This link joins the shoulder and elbow of a welding robot, whose parallel axes are 560 mm apart; it stands to one side of the robot's middle plane, from which all sideways distances count. At 80 mm it bolts to the shoulder drive's Ø126 output, with six M14 threads on Ø96, and to the elbow drive's Ø96 output, with six M10 threads on Ø72, and a 41 mm cable conduit has to run along it under cover. About 550 N hangs at the elbow in the middle plane, the drives peak at 1,029 and 412 N·m, and two Ø20 stop pins, seated 66 and 64 mm out, the first 122 mm from the shoulder on the centre line and the second 109 mm short of the elbow and 40 mm forward, each pass on 30 kN before they bend; 400 a year, in spatter.

The load hangs well to one side of the link, so it twists as well as bends, and a closed box suits both. Ductile iron makes it stiff, and lets the bosses hold while a stop pin bends. Sand casting forms the hollow at 400 a year.

The box lies between 78 and 158 mm from the middle plane, with 8 to 9 mm walls. It is 196 mm wide at the shoulder, 154 mm at the elbow and about 126 mm at its narrowest, where the shoulder's whole peak gives 1,029 N·m / 100,000 mm³ = 10 MPa. A stop pin passes on more before it bends: 30 kN × 122 mm = 3,660 N·m, which would give 37 MPa there, still far below the 250 MPa or more at which ductile iron yields.

Two windows in the outer face do three jobs: they carry the core in the mould, let the output screws in, and pass the conduit, which has at least 57 mm of depth between them. Under each screw head 14 mm of iron remains. The dished panel outside is followed by the inner wall, so that the thickness stays even. Both output seats are cut in one clamping, which keeps the axes parallel.

The part in build123d (millimetres):

```python
"""Upper arm. x runs from the shoulder's axis to the elbow's, z outward from the robot's middle plane; forward is -y."""

import math
from functools import cache
from typing import NamedTuple
from build123d import *

def top(z, x=0, y=0):
    return Plane((x, y, z), (1, 0, 0), (0, 0, 1))


def under(z, x=0, y=0):
    return Plane((x, y, z), (1, 0, 0), (0, 0, -1))


def near(y, x=0, z=0):
    return Plane((x, y, z), (1, 0, 0), (0, -1, 0))


def far(y, x=0, z=0):
    return Plane((x, y, z), (1, 0, 0), (0, 1, 0))


def polar(pcd, angles):
    return [(pcd / 2 * math.cos(math.radians(a)), pcd / 2 * math.sin(math.radians(a))) for a in angles]


def circle_of(pcd, count, start=0):
    return polar(pcd, [start + 360 * k / count for k in range(count)])


def mirrored(points):
    """The same places as seen from the face that lies against them."""
    return [(x, -y) for x, y in points]


PITCH = {3: 0.5, 4: 0.7, 5: 0.8, 6: 1, 8: 1.25, 10: 1.5, 12: 1.75, 14: 2, 16: 2}
CLEAR = {3: 3.4, 4: 4.5, 5: 5.5, 6: 6.6, 8: 9, 10: 11, 14: 15.5, 16: 18}
LINK_DOWEL, WRIST_DOWEL = (6, 20), (4, 10)  # one clocks each link to its drive; those that enter a reducer are diamond pins
CENTRE = [(0, 0)]


class Holes(NamedTuple):
    """Like holes in a face. kind: drill (right through), blind (to the drill's point), flat (flat floor), ream, tap (blind) or thread (right through)."""
    face: Plane
    points: list
    d: float
    depth: float
    kind: str = "drill"
    fine: float = 0

    @property
    def pitch(self):
        return self.fine or PITCH[self.d]

    def places(self, above=0, frame=Location()):
        return [frame * self.face.location * Pos(x, y, above) for x, y in self.points]


class Seat(NamedTuple):
    """A round, flat-floored seat with a lead-in chamfer."""
    face: Plane
    d: float
    depth: float
    lead: float = 0.8


class Notches(NamedTuple):
    """Round-ended notches for screws' heads, sunk from a height and open to the edge; each place is (x, y, angle)."""
    z: float
    places: list
    d: float
    depth: float

    @property
    def faces(self):
        return [Plane(Location((x, y, self.z), (0, 0, angle))) for x, y, angle in self.places]


class Slot(NamedTuple):
    """A round-ended slot along x of a face."""
    face: Plane
    length: float
    width: float
    depth: float


def dowel_hole(face, points, dowel):
    """A reamed hole for half of a dowel, with room under its end."""
    return Holes(face, points, dowel[0], dowel[1] / 2 + 1, "ream")


def zero_hole(face, depth=5):
    """At an axis's zero, the two pins of a gauge go into one of these on each side of the joint"""
    return Holes(face, CENTRE, 4, depth, "ream")


class Reducer(NamedTuple):
    """The flange seats on z = 0; the spigot lies below it and the output face above. Grams: case, output, input."""
    name: str
    grams: tuple
    d: float
    flange: float
    body: float
    spigot: float
    nose: float
    output_d: float
    output: float
    pcd: float
    count: int
    screw: int
    output_points: list
    output_screw: int
    dowel_points: list
    centring: float = 0

    @property
    def screws(self):
        return circle_of(self.pcd, self.count, 180 / self.count)

    @property
    def taps(self):
        return Holes(top(self.output), self.output_points, self.output_screw, 2.2 * self.output_screw, "thread")

    @property
    def dowel(self):
        return LINK_DOWEL if self.d > 120 else WRIST_DOWEL

    @property
    def dowel_seat(self):
        return dowel_hole(top(self.output), self.dowel_points, self.dowel)


UPPER_ARM = 560
DRAFT = 1.5
J2_REDUCER = Reducer("cycloidal reducer 105 to 1, 412 N m, with main bearing and seal", (4000, 5500, 400), 190, 24, 160, 16, 41, 126, 48, 175, 16, 8, polar(96, [a + b for a in (5, 185) for b in (-30, 0, 30)]), 14, polar(114, [170]))
J3_REDUCER = Reducer("cycloidal reducer 105 to 1, 167 N m, with main bearing and seal", (1850, 2750, 400), 145, 20, 118, 14, 34, 96, 40, 131, 16, 6, polar(72, [a + b for a in (65, 185, 305) for b in (-17, 17)]), 10, polar(72, [5]))
PIN_SEAT = 20
SADDLE_SCREWS = [(0, -33), (0, 33)]
ARM_BACK, ARM_FACE, ARM_WALL, ARM_EDGE = 78, 158, 8, 17  # the box's two faces, from the middle plane; wall thickness; radius of the outer edge
ARM_PARTING = 108
ARM_ENDS, ARM_WAIST = (98, 77), [(140, 72), (455, 63)]
ARM_WINDOWS = [(0, 72, 115, 22), (UPPER_ARM, 54, 474, 21)]  # centre, radius, tip, half the tip
ARM_STUDS, STUD_D = [(x, s * y) for x, y in ((124, 46), (466, 36)) for s in (-1, 1)], 21
PANEL_X, PANEL_WIDTH, PANEL_DEPTH, PANEL_FLANK = (150, 445), 84, 7, 50
J2_PIN_AT, J3_PIN_AT, PIN_BOSSES = (122, 0), (UPPER_ARM - 109, -40), (42, 36)  # the J2 pin meets the turret's stops, the J3 pin the flanks of the elbow's cheek
ARM_PIN_HOLES = [Holes(under(z, *at), CENTRE, PIN_SEAT, ARM_BACK + ARM_WALL - z, "ream") for z, at in ((66, J2_PIN_AT), (64, J3_PIN_AT))]
ARM_PAD, ARM_FLOORS, ARM_PADS = 76, (108, 104), (150, 116)
ARM_OUTPUT = ARM_PAD + 4
ARM_SEATS = [Seat(under(ARM_PAD), J2_REDUCER.output_d, 4), Seat(under(ARM_PAD, UPPER_ARM), J3_REDUCER.output_d, 4)]
ARM_SINKS = [Holes(top(ARM_FLOORS[0]), J2_REDUCER.output_points, 23, 14, "flat"), Holes(top(ARM_FLOORS[1], UPPER_ARM), J3_REDUCER.output_points, 17.5, 10, "flat")]
ARM_HOLES = [Holes(s.face.offset(-s.depth), s.points, CLEAR[d], 14) for s, d in zip(ARM_SINKS, (14, 10))]
ARM_DOWELS = [dowel_hole(under(ARM_OUTPUT, x), mirrored(r.dowel_points), LINK_DOWEL) for x, r in ((0, J2_REDUCER), (UPPER_ARM, J3_REDUCER))]
ARM_DOWEL_VENT = Holes(top(ARM_FLOORS[0]), J2_REDUCER.dowel_points, 5, ARM_FLOORS[0] - ARM_OUTPUT - ARM_DOWELS[0].depth)
ARM_ZEROS = [zero_hole(near(-ARM_ENDS[0], 0, ARM_PARTING - 10)), zero_hole(far(ARM_ENDS[1], UPPER_ARM, ARM_PARTING - 10))]
ARM_SADDLE_TAPS = [Holes(top(ARM_FLOORS[0], 55), SADDLE_SCREWS, 6, 10, "tap"), Holes(top(ARM_FLOORS[1], UPPER_ARM - 17), SADDLE_SCREWS, 6, 10, "tap")]
ARM_GREASE_TAP = Holes(top(ARM_FLOORS[0]), [(-20, -44)], 10, ARM_FLOORS[0] - ARM_OUTPUT, "thread", 1)  # the old grease leaves here by the carrier's own passage
ARM_DRAINS = Holes(under(ARM_BACK), [(90, -26), (90, 26), (490, -18), (490, 18), (482, 0)], CLEAR[6], ARM_WALL)  # they also hold the casting on the mill
ARM_GATE_X = -ARM_ENDS[0] + 1.2  # the gate is dressed off flat


def rod(d, z0, z1, face=Plane.XY, points=CENTRE, mode=Mode.ADD):
    with BuildSketch(face.offset(z0)) as section:
        with Locations(*points):
            Circle(d / 2)
    extrude(section.sketch, z1 - z0, dir=face.z_dir, mode=mode)


def outline(points, corner=0):
    """A polygon of (x, y) or (x, y, radius); corner rounds those that have no radius of their own."""
    radii = [p[2] if len(p) > 2 else corner for p in points]
    with BuildSketch() as shape:
        with BuildLine():
            Polyline(*[p[:2] for p in points], close=True)
        make_face()
        for point, radius in zip(points, radii):
            if radius:
                fillet(shape.vertices().sort_by_distance((*point[:2], 0))[0], radius)
    return shape.sketch


def prism(sketch, z0, z1, face=Plane.XY, mode=Mode.ADD, taper=0):
    """A sketch extruded from z0 to z1 above a face; taper draws its walls in on the way."""
    start = face.offset(z0)
    way = start if z1 > z0 else start.reverse()
    with BuildPart() as feature:
        with BuildSketch(start) as section:
            add(sketch)
        extrude(section.sketch, abs(z1 - z0), dir=way.z_dir)
        if taper:
            draft(feature.faces().filter_by(way, reverse=True), way, taper)
    add(feature.part, mode=mode)


def pad(length, width, corner, z0, z1, face=Plane.XY, points=CENTRE, mode=Mode.ADD, taper=0):
    with BuildSketch() as section:
        with Locations(*points):
            RectangleRounded(length, width, corner) if corner else Rectangle(length, width)
    prism(section.sketch, z0, z1, face, mode, taper)


def turned(outside, inside=(), face=Plane.XY, mode=Mode.ADD, rounds=0):
    """A body of revolution from its outer and inner profiles, each as (diameter, z); rounds softens the outer corners."""
    inside = inside or [(0, outside[0][1]), (0, outside[-1][1])]
    with BuildSketch(Plane(face.origin, face.x_dir, -face.y_dir)) as section:
        add(outline([(d / 2, z) for d, z in [*outside, *inside[::-1]]]))
        if rounds:
            fillet([v for v in section.vertices() if any(math.dist((v.X, v.Y), (d / 2, z)) < 0.01 for d, z in outside[1:-1])], rounds)
    revolve(section.sketch, Axis(face.origin, face.z_dir), mode=mode)


def machine(*features):
    """Cuts holes, seats, slots and notches. A blind thread is drilled three pitches deeper than it is tapped."""
    for f in features:
        if isinstance(f, Notches):
            for face in f.faces:
                with BuildSketch(face) as notch:
                    SlotCenterPoint((f.d, 0), (0, 0), f.d)
                extrude(notch.sketch, -f.depth, mode=Mode.SUBTRACT)
            continue
        if isinstance(f, Slot):
            with BuildSketch(f.face) as slot:
                SlotOverall(f.length, f.width)
            extrude(slot.sketch, -f.depth, mode=Mode.SUBTRACT)
            continue
        if isinstance(f, Seat):
            mouth = [(f.d + 2 * f.lead, -0.0), (f.d, -f.lead)] if f.lead else [(f.d, 0)]
            turned([*mouth, (f.d, -f.depth)][::-1], face=f.face, mode=Mode.SUBTRACT)
            continue
        rod(f.d, -f.depth, 0, f.face, f.points, Mode.SUBTRACT)
        if f.kind == "blind":
            for place in f.places(-f.depth):
                add(Solid.make_cone(f.d / 2, 0, 0.3 * f.d, Plane(place).reverse()), mode=Mode.SUBTRACT)
        if f.kind == "tap":
            rod(f.d - f.pitch, -f.depth - 3 * f.pitch, -f.depth, f.face, f.points, Mode.SUBTRACT)


def level_edges(part, axis, at):
    return [e for e in part.edges() if all(abs((e @ t).dot(axis.direction) - at) < 0.01 for t in (0, 0.4, 1))]


def blend(casting, radius, where=lambda point: True):
    """Rounds a casting's sharp inside corners, wherever their middles pass a test."""
    sides = {}
    for face in casting.faces():
        for edge in face.edges():
            if where(edge @ 0.5):
                sides.setdefault(edge, []).append(face.normal_at(edge @ 0.5))
    sharp = {edge: normals[0] - normals[1] for edge, normals in sides.items() if len(normals) == 2 and normals[0].dot(normals[1]) < 0.99}
    fillet([edge for edge, across in sharp.items() if casting.part.is_inside(edge @ 0.5 + 0.2 * across.normalized())], radius)


def touching(centre, radius, point):
    """Where the line from a point above the axis touches a circle on it."""
    dx, dy = point[0] - centre, point[1]
    angle = math.atan2(dy, dx) + math.copysign(math.acos(radius / math.hypot(dx, dy)), dx)
    return centre + radius * math.cos(angle), radius * math.sin(angle)


def arm_outline(inset=0):
    (r2, r3), waist = (r - inset for r in ARM_ENDS), [(x, y - inset) for x, y in ARM_WAIST]
    side = [touching(0, r2, waist[0]), *waist, touching(UPPER_ARM, r3, waist[1])]
    with BuildSketch() as arm:
        with BuildLine():
            for s in (1, -1):
                FilletPolyline(*[(x, s * y) for x, y in side], radius=300)
            for (x, y), tip in ((side[0], -r2), (side[-1], UPPER_ARM + r3)):
                ThreePointArc((x, y), (tip, 0), (x, -y))
        make_face()
    return arm.sketch


def arm_window(centre, radius, tip, half):
    x, y = touching(centre, radius, (tip, half))
    with BuildSketch() as window:
        with BuildLine():
            FilletPolyline((x, y), (tip, half), (tip, -half), (x, -y), radius=12)
            ThreePointArc((x, y), (centre - math.copysign(radius, tip - centre), 0), (x, -y))
        make_face()
    return window.sketch


def arm_panel(down=0):
    """The dished panel of the outer face: deepest toward the shoulder, running out toward the elbow. down: a wall's thickness, for its inner side."""
    length, wider = PANEL_X[1] - PANEL_X[0], down / math.cos(math.radians(PANEL_FLANK))
    floor = Plane(Pos(PANEL_X[0], 0, ARM_FACE - PANEL_DEPTH - down) * Rot(0, -math.degrees(math.atan((PANEL_DEPTH + 0.5) / length)), 0))
    with BuildPart() as dish:
        pad(length + 30 + 2 * wider, PANEL_WIDTH + 30 + 2 * wider, 37 + wider, 16 + down, 0, floor, [(length / 2, 0)], taper=PANEL_FLANK)
        fillet(dish.faces().sort_by(Axis.Z)[0].edges(), 10 + down)
    return dish.part


@cache
def arm_skin():
    with BuildPart() as skin:
        prism(arm_outline(), ARM_PARTING, ARM_FACE, taper=DRAFT)
        prism(arm_outline(), ARM_PARTING, ARM_BACK, taper=DRAFT)
        fillet(level_edges(skin, Axis.Z, ARM_FACE), ARM_EDGE)
        fillet(level_edges(skin, Axis.Z, ARM_BACK), 10)
        add(arm_panel(), mode=Mode.SUBTRACT)
        for x, y in ARM_STUDS:
            turned([(STUD_D + 1, ARM_FACE - 4), (STUD_D, ARM_FACE + 2), (STUD_D - 2, ARM_FACE + 3)], face=top(0, x, y))
        blend(skin, 2, lambda p: min(math.dist((p.X, p.Y), stud) for stud in ARM_STUDS) < STUD_D)
        for x, d in zip((0, UPPER_ARM), ARM_PADS):
            rod(d, ARM_PAD, ARM_BACK + 1, points=[(x, 0)])
        for hole, d in zip(ARM_PIN_HOLES, PIN_BOSSES):
            turned([(d + 2, hole.face.origin.Z - ARM_BACK - 4), (d, 0)], face=hole.face)
        blend(skin, 3, lambda p: math.dist((p.X, p.Y), J2_PIN_AT) < PIN_BOSSES[0] and abs(p.Z - ARM_BACK) < 0.01)
    return skin.part


@cache
def arm_room():
    with BuildPart() as room:
        prism(arm_outline(ARM_WALL + 1), ARM_BACK + ARM_WALL, ARM_FACE - ARM_WALL)
        fillet(level_edges(room, Axis.Z, ARM_FACE - ARM_WALL), ARM_EDGE - 6)
        fillet(level_edges(room, Axis.Z, ARM_BACK + ARM_WALL), 5)
        add(arm_panel(ARM_WALL), mode=Mode.SUBTRACT)
        for window in ARM_WINDOWS:
            prism(arm_window(*window), ARM_FACE - 20, ARM_FACE + 5)
        for (x, radius, _, _), floor in zip(ARM_WINDOWS, ARM_FLOORS):
            turned([(2 * radius + 16, ARM_BACK), (2 * radius + 10, floor)], face=top(0, x), mode=Mode.SUBTRACT)
    return room.part


@cache
def arm_casting():
    with BuildPart() as arm:
        add(arm_skin())
        add(arm_room(), mode=Mode.SUBTRACT)
        face = [f for f in arm.faces().filter_by(Plane.XY) if abs(f.center().Z - ARM_FACE) < 0.01]
        rims = [w for f in face for w in f.inner_wires() if w.length > 300 and w.bounding_box().size.X < 200]
        fillet([e for w in rims for e in w.edges()], 4)
    return arm.part


with BuildPart() as arm:
    add(arm_casting())
    pad(4, 60, 0, ARM_BACK, ARM_FACE, points=[(ARM_GATE_X - 2, 0)], mode=Mode.SUBTRACT)
    machine(*ARM_SEATS, *ARM_SINKS, *ARM_HOLES, *ARM_DOWELS, ARM_DOWEL_VENT, *ARM_PIN_HOLES, *ARM_SADDLE_TAPS, ARM_GREASE_TAP, ARM_DRAINS, *ARM_ZEROS)

result = arm.part
```
